A fitter sets the 62 bar opening pressure of a ball relief valve with this piece, on a test rig, and it must then stay where it was set. It works in an M10x1 threaded hole and presses on the end of a coil spring of 5.8 mm outside diameter, which gives 30 N at its set length and 18 N more for each millimetre of squeeze. A sealing plug goes in above afterwards, its end 3.7 mm beyond the spring's end; the piece lives in oil, and each ram takes two, so 2,000 a year.

Only 30 N acts here, so a short threaded ring is enough. It is turned from free-cutting 11SMnPb30, which cuts fast and doesn't rust in oil.

The M10x1 thread is 4 mm long. One turn moves it 1 mm, or 18 N. On the valve's 2.5 mm seat 1 bar is 0.49 N, so it takes about 10° of turn, which a fitter can set by hand. Locking compound then holds it.

A recess 6 mm wide and 1 mm deep keeps the spring central. It also lets the ring wrap round the spring's end, so the top stands only 3 mm beyond that end and clears the plug by 0.7 mm.

The 3 mm hexagon runs right through. It is broached after a 3.1 mm drill, and oil can pass it, so none is trapped under the plug. The lower edge is chamfered 0.6 mm to start the thread.

CAD program (build123d, mm):

```python
"""Relief adjuster."""

from collections import namedtuple
from math import cos, radians, sin, tan
from build123d import *

M10_FINE = (10, 1)
DRILL_POINT = 140
B_PORT_SLANT = 15
ADJUSTER_L, ADJUSTER_KEY, ADJUSTER_RECESS_D, ADJUSTER_RECESS_L = 4, 3, 6, 1
Bore = namedtuple("Bore", "name spots how d depth under pitch lead", defaults=(0, 0, 0))
NORMALS = {"+X": (1, 0, 0), "-X": (-1, 0, 0), "+Y": (0, 1, 0), "-Y": (0, -1, 0), "+Z": (0, 0, 1), "-Z": (0, 0, -1),
           "slanted": (cos(radians(B_PORT_SLANT)), -sin(radians(B_PORT_SLANT)), 0)}
ORIGIN = [(0, 0, 0)]


def pilot_d(bore):
    """The drill that goes before a tap, reamer or boring head."""
    return {"tapped": round(bore.d - bore.pitch, 1), "reamed": bore.d - 0.2, "bored": round(bore.d - 0.5, 1)}.get(bore.how, bore.d)


def point_length(d):
    return d / 2 / tan(radians(DRILL_POINT / 2))


def half_section(points):
    """A face in the xz plane through (radius, z) points."""
    with BuildSketch(Plane.XZ) as section:
        Polygon(*points, align=None)
    return section.sketch


def turn(points, mode=Mode.ADD):
    """Revolves an outline of (radius, z) points, closed along the z axis."""
    ends = [(0, z) for r, z in (points[-1], points[0]) if r]
    revolve(half_section([*points, *ends]), Axis.Z, mode=mode)


def bore_outline(bore):
    r, drill = bore.d / 2, pilot_d(bore) / 2
    if bore.how == "coned":
        return [(0, 0), (r + bore.lead, 0), (r, -bore.depth), (0, -bore.depth)]
    points = [(r + bore.lead, 0), (r, -bore.lead)] if bore.lead else [(r, 0)]
    points.append((r, -bore.depth))
    if bore.under:
        points += [(drill, -bore.depth), (drill, -bore.under)]
    pointed = bore.how == "drilled" or bore.under
    return [(0, 0), *points, (0, points[-1][1] - (point_length(2 * drill) if pointed else 0))]


def cut_holes(table):
    """Cuts a hole table, {face: [Bore, ...]}, into the part that is being built."""
    for face, bores in table.items():
        for bore in bores:
            tool = Solid.revolve(half_section(bore_outline(bore)).face(), 360, Axis.Z)
            with Locations(*[Plane(spot, z_dir=NORMALS[face]).location for spot in bore.spots]):
                add(tool, mode=Mode.SUBTRACT)


def hexagon(af, z, sides=6):
    with BuildSketch(Plane.XY.offset(z)) as flats:
        RegularPolygon(af / 2, sides, major_radius=False)
    return flats.sketch


ADJUSTER_OUTLINE = [(M10_FINE[0] / 2 - 0.6, 0), (M10_FINE[0] / 2, 0.6), (M10_FINE[0] / 2, ADJUSTER_L)]
ADJUSTER_BORES = {"-Z": [Bore("spring seat", ORIGIN, "flat", ADJUSTER_RECESS_D, ADJUSTER_RECESS_L), Bore("key socket pilot", ORIGIN, "drilled", ADJUSTER_KEY + 0.1, ADJUSTER_L + 1)]}

with BuildPart() as adjuster:
    turn(ADJUSTER_OUTLINE)
    cut_holes(ADJUSTER_BORES)
    extrude(hexagon(ADJUSTER_KEY, 0), ADJUSTER_L, mode=Mode.SUBTRACT)

result = adjuster.part
```
